Design the dark front panel of a patrol robot, between its white nose and the white band under its screen. The outer surface is supplied as styling data; it is curved both ways and about 440 mm wide. Side-view points are (forward of the rear axle, above the floor), in mm.

- Lower edge, next to the nose and the lamps under it. The lamps end 170 mm apart, but are bonded to the panel only up to 765 forward, which leaves the middle 350 mm free. It runs along the line from (205, 693) to (628, 453), on to (782, 351), then level.
- Upper edge, bonded to the band: down the slope from (333, 950) to (697, 543), then level.
- Rear edge at 564 forward: 1 mm open seam to the shoulder panels, which come off separately.
- A side hatch cuts into each rear corner, up to 579 forward.
- An aluminium carrier lies behind each side, 4 mm under the outer surface.
- A leaning hand pushes with 100 N. Temperature 5 to 40 °C.
- 60 a year. Moulds costing tens of thousands are out.

Sixty panels a year do not pay for an injection mould, so this is ABS sheet formed over a tool and trimmed with a router. The panel wraps the front from side to side and can be pulled straight forward off its tool, so it stays in one piece.

The wall is 3 mm. With the carrier 4 mm under the surface, 1 mm is left for an elastic adhesive, which lets the plastic grow against the aluminium. The carriers also take a leaning hand near the sides.

A strip joins the middle of the lower edge to the nose. Without it, nothing would hold the 350 mm between the panel's bonds to the lamps. Even 170 mm of that, taken as a beam 80 mm high and fixed at both ends, would give 100 × 170³ / (192 × 2200 × 180) = 6.5 mm under the hand, so it could slip behind the nose's 3 mm edge and catch. The strip is 3 mm ABS, 150 mm long and 24 mm high. It lies in the middle between the lamps and is bonded 12 mm onto the backs of nose and panel, so that the two edges move together. About 110 mm stays free at each side of it, and gives 100 × 110³ / (192 × 2200 × 180) = 1.8 mm, too little to slip behind a 3 mm edge.

The front is straight from side to side there, and strays from flat by less than 0.1 mm over the strip's height, so the strip is cut from flat sheet, with about 0.2 mm left for the adhesive. It goes on last, from behind, once the panel is bonded to the lamps. The program draws it as one with the panel.

The upper and lower edges stop 0.4 mm short of the seam lines. The rear edge stops 0.5 mm short, which is half of the open seam. The hatch corners are cut in the same trimming, so their edges follow the hatch outline. There are no holes: everything that holds this panel is bonded behind it.

CAD program (FreeCAD, mm):

```python
"""Bonnet."""

import math
import FreeCAD as App
import Part
from FreeCAD import Vector

WALL = 3
SEAM = 1                                   # gap between panels that come off one by one
SIDE_X, SIDE_Y, SIDE_Z, SIDE_LEAN, SIDE_TAPER = 400, 272, 100, 6.5, 3  # the flat of the flanks: a point on it, its lean, and its taper toward the nose
HEAD_Y, HEAD_TAPER, HEAD_LEAN = 142, 2.5, 1.2
FACE_X = 499
SCREEN_TOP_Z = 1001
SCREEN_LEAN = 28.5
LIDAR_X, ROOF_Z, ROOF_FALL = 389, 1236, 3


def tan(degrees):
    return math.tan(math.radians(degrees))


def flank(x, z):
    return x, SIDE_Y - (z - SIDE_Z) * tan(SIDE_LEAN) - (x - SIDE_X) * tan(SIDE_TAPER), z


def cheek(x, z):
    return x, HEAD_Y + (FACE_X - x) * tan(HEAD_TAPER) + (SCREEN_TOP_Z - z) * tan(HEAD_LEAN), z


def roof_z(x):
    return ROOF_Z - (x - LIDAR_X) * tan(ROOF_FALL)


def nape_x(z):
    return 63 + (z - 1045) * tan(32)


def head_ring(front, corner, sides, nape_z):
    """A character line of the head: its front (x, z) and corner radius, two places on its side, and its height at the back."""
    (x, z), back = front, nape_x(nape_z)
    way = Vector(sides[0][0] - x, sides[0][1] - z, 0).normalize() * corner
    return [(x, cheek(x, z)[1] - corner, z), cheek(x, z), cheek(x + way.x, z + way.y), cheek(*sides[0]), cheek(*sides[1]), cheek(back + 10, nape_z), (back, 0, nape_z)]


def head_rings(front):
    """The lines of the roof's edge: where its rounding starts, its corner, and where the flat top begins."""
    low = head_ring((front, roof_z(front) - 28), 14, [(400, roof_z(400) - 28), (255, 1190)], 1150)
    edge = head_ring((front, roof_z(front)), 14, [(410, roof_z(410)), (300, roof_z(300))], 1246)
    edge = [(x, y, roof_z(x)) for x, y, z in edge]
    top = [(x, y, roof_z(x)) for x, y in ((front - 28, 90), (front - 28, cheek(front, 1230)[1] - 28), (front - 42, cheek(front, 1230)[1] - 27), (420, 113), (350, 116), (310, 118), (306, 0))]
    return [low, edge, top]


BODY_LINES = [
    [(838, 100, 0), (818, 250, 0), flank(645, 0), flank(370, 0), flank(85, 0), (-190, 180, 0), (-202, 0, 0)],
    [(838, 100, 190), (817, 230, 190), flank(645, 200), flank(370, 260), flank(85, 370), (-190, 176, 530), (-202, 0, 530)],
    [(838, 99, 232), (816, 226, 236), flank(645, 280), flank(370, 385), flank(85, 530), (-90, 190, 700), (-101, 0, 700)],
    [(837, 98, 278), (812, 220, 284), flank(645, 360), flank(370, 495), flank(85, 660), (-92, 195, 800), (-103, 0, 800)],
    [(806, 96, 332), (786, 208, 345), flank(645, 440), flank(370, 605), flank(85, 790), (-22, 188, 905), (-33, 0, 905)],
    [(767, 94, 488), (740, 174, 492), flank(612, 596), flank(316, 906), flank(92, 988), (26, 180, 1016), (15, 0, 1016)],
    [(707, 110, 535), cheek(707, 535), cheek(677, 555), cheek(328, 942), cheek(122, 1024), cheek(nape_x(1041) + 10, 1041), (nape_x(1041), 0, 1041)],
    head_ring((707, SCREEN_TOP_Z - (707 - FACE_X) / tan(SCREEN_LEAN)), 30, [(345, 985), (145, 1055)], 1072),
    head_ring((FACE_X, SCREEN_TOP_Z), 14, [(360, 1050), (170, 1085)], 1100),
]


def line_between(share, corner):
    """A line that only creases the back: so far from the fourth line to the fifth, with a back corner of its own."""
    x, y, z = corner
    return [tuple(Vector(*a) + (Vector(*b) - Vector(*a)) * share) for a, b in zip(BODY_LINES[3][:5], BODY_LINES[4])] + [corner, (x - 11, 0, z)]


BODY_LINES[4:4] = [line_between(0.8, (-46, 195, 881)), line_between(0.9, (-31, 188, 890))]  # a ledge across the robot's back
BODY_CREASES = [(0.3, 0.4), (0.4, 0.4), (0.4, 0.6), (0.1, 0.6), (0.4, 0.5), (0.5, 0.2), (0.05, 0.2), (0.14, 0.12), (0.15, 0.03), (0.03, 0.1), (0.05, 0.05), (0.9, 0.9)]
BODY_CORNERS = [(0.04, 0.12), (0.88, 0.88), (0.12, 0.03), (0.14, 0.2), (0.04, 0.35), (0.65, 0.3), (0.04, 0.04)]


def eased(points, rounds, closed):
    """Control points of a polyline whose corners are rounded by parabolas: end, middle, end, middle, ..."""
    ends = [] if closed else [(points[0], None)]
    for k, (before, after) in enumerate(rounds, 0 if closed else 1):
        p = points[k]
        ends += [(p + (points[k - 1] - p) * before, p), (p + (points[(k + 1) % len(points)] - p) * after, None)]
    ends.append(ends[0] if closed else (points[-1], None))
    out = []
    for (a, corner), (b, _) in zip(ends, ends[1:]):
        if (b - a).Length > 1e-6:
            out += [a, (a + b) * 0.5 if corner is None else corner]
    return out + [ends[-1][0]]


def bezier_edge(poles):
    curve = Part.BezierCurve()
    curve.setPoles(list(poles))
    return curve.toShape()


def bezier_face(net):
    skin = Part.BezierSurface()
    skin.increase(len(net) - 1, len(net[0]) - 1)
    for i, row in enumerate(net, 1):
        for j, p in enumerate(row, 1):
            skin.setPole(i, j, p)
    return skin.toShape()


def patch(net, inset, foot):
    """The control points of one smooth patch of a skin, inset under its surface; the foot of an inner skin runs 1 past that of the outer."""
    if not inset:
        return net
    face, steps = bezier_face(net), (0, 0.25, 0.5, 0.75, 1)
    inner = lambda a, b, c, d, e: (a * -13 + b * 48 - c * 36 + d * 16 - e * 3) * (1 / 12)
    through = lambda a, b, c, d, e: [a, inner(a, b, c, d, e), (a * 13 - b * 64 + c * 120 - d * 64 + e * 13) * (1 / 18), inner(e, d, c, b, a), e]
    rows = [through(*[face.valueAt(u, v) + face.normalAt(u, v) * inset for v in steps]) for u in steps]
    rows = [list(row) for row in zip(*[through(*column) for column in zip(*rows)])]
    if foot:
        rows[0] = [p + (q - p) * ((net[0][0].z - 1 - p.z) / (q.z - p.z)) for p, q in zip(*rows[:2])]
    return rows


def surface(net):
    face = bezier_face(net)
    normal = face.normalAt(0.5, 0.5)
    flat = all(abs((p - net[1][1]).dot(normal)) < 1e-7 for row in net for p in row)
    if not flat:
        return face
    sides = [net[0], [row[-1] for row in net], net[-1], [row[0] for row in net]]
    return Part.Face(Part.Wire([bezier_edge(side) for side in sides]))


def lofted(lines, creases, corners, inset):
    """A solid, the same left and right, lofted through character lines with rounded creases; its first and last lines are flat."""
    rounds = corners + corners[-2::-1]
    rounds[len(corners):] = [pair[::-1] for pair in rounds[len(corners):]]
    rings = [eased([Vector(*p) for p in line] + [Vector(x, -y, z) for x, y, z in line[-2::-1]], rounds, True) for line in lines]
    net = [list(row) for row in zip(*[eased(list(column), creases, False) for column in zip(*rings)])]
    bands = [[patch([row[j:j + 3] for row in net[i:i + 3]], inset, i == 0) for j in range(0, len(net[0]) - 1, 2)] for i in range(0, len(net) - 1, 2)]
    caps = [Part.Face(Part.Wire([bezier_edge(p[k]) for p in bands[k]])) for k in (0, -1)]
    skin = Part.Compound([surface(p) for band in bands for p in band] + caps)
    skin.sewShape()
    solid = Part.Solid(skin.Shells[0])
    if solid.Volume < 0:
        solid.reverse()
    return solid


def body(inset=0):
    return lofted(BODY_LINES + head_rings(FACE_X), BODY_CREASES, BODY_CORNERS, inset)


def outline(points, grow=0):
    """A polygon in the side view; a third number at a corner is its radius."""
    turn = sum(a[0] * b[1] - a[1] * b[0] for a, b in zip(points, points[1:] + points[:1]))
    if turn < 0:
        points = points[::-1]
    places = [Vector(p[0], 0, p[1]) for p in points]
    corners = []
    for k, p in enumerate(points):
        a = (places[k] - places[k - 1]).normalize()
        b = (places[(k + 1) % len(places)] - places[k]).normalize()
        out_a, out_b = Vector(a.z, 0, -a.x), Vector(b.z, 0, -b.x)
        corner = places[k] + (out_a + out_b) * (grow / (1 + out_a.dot(out_b)))
        if len(p) > 2 and p[2]:
            radius = p[2] + (grow if a.x * b.z - a.z * b.x > 0 else -grow)
            half = math.acos(max(-1, min(1, a.dot(b)))) / 2
            reach = radius * math.tan(half)
            middle = corner + (b - a).normalize() * (radius / math.cos(half) - radius)
            corners.append((corner - a * reach, middle, corner + b * reach))
        else:
            corners.append((corner, None, corner))
    edges = []
    for (start, middle, end), following in zip(corners, corners[1:] + corners[:1]):
        if middle is not None:
            edges.append(Part.Arc(start, middle, end).toShape())
        if (following[0] - end).Length > 1e-6:
            edges.append(Part.LineSegment(end, following[0]).toShape())
    return Part.Face(Part.Wire(edges))


def across(points, grow=0, reach=400):
    """What an outline in the side view takes in, from y = -reach to the left."""
    return outline(points, grow).translated(Vector(0, -reach, 0)).extrude(Vector(0, 2 * reach, 0))


COLLAR_SEAM = [(-150, 1047), (82, 1047, 30), (333, 950, 130), (697, 543, 8), (900, 543)]
WAIST_SEAM = [(-150, 892), (-20, 892, 20), (205, 693, 500), (628, 453, 300), (782, 351, 20), (900, 351)]
NOSE_SEAM = [(516, 0), (516, 480), (564, 560), (564, 1200)]  # a formed nose can reach no further back
HATCH = [(124, 611, 10), (342, 370, 8), (535, 370, 20), (579, 603, 10), (296, 890, 90), (176, 936, 15), (124, 872, 20)]
# The flat strip behind the seam to the nose, in the side view. Its lower half leaves 0.2 for the nose's adhesive; its upper half is drawn into the panel's wall, as one with it.
STRIP, STRIP_LENGTH = [(801.1, 339), (797.9, 351.4), (799.4, 351.4), (796.4, 363), (791.8, 363), (798, 339)], 150


def wall_of(solid):
    return solid(0).cut(solid(WALL))


def before_nose():
    return across([(950, 0), *NOSE_SEAM, (950, NOSE_SEAM[-1][1])], -SEAM / 2)


def make_bonnet():
    bonnet = wall_of(body)
    bonnet = bonnet.common(across([*COLLAR_SEAM, *WAIST_SEAM[::-1]], -0.4))
    bonnet = bonnet.common(before_nose())
    bonnet = bonnet.cut(across(HATCH))
    bonnet = bonnet.fuse(across(STRIP, reach=STRIP_LENGTH / 2))  # bonded on last, from behind
    return bonnet.removeSplitter()


result = make_bonnet()
Part.show(result)
```
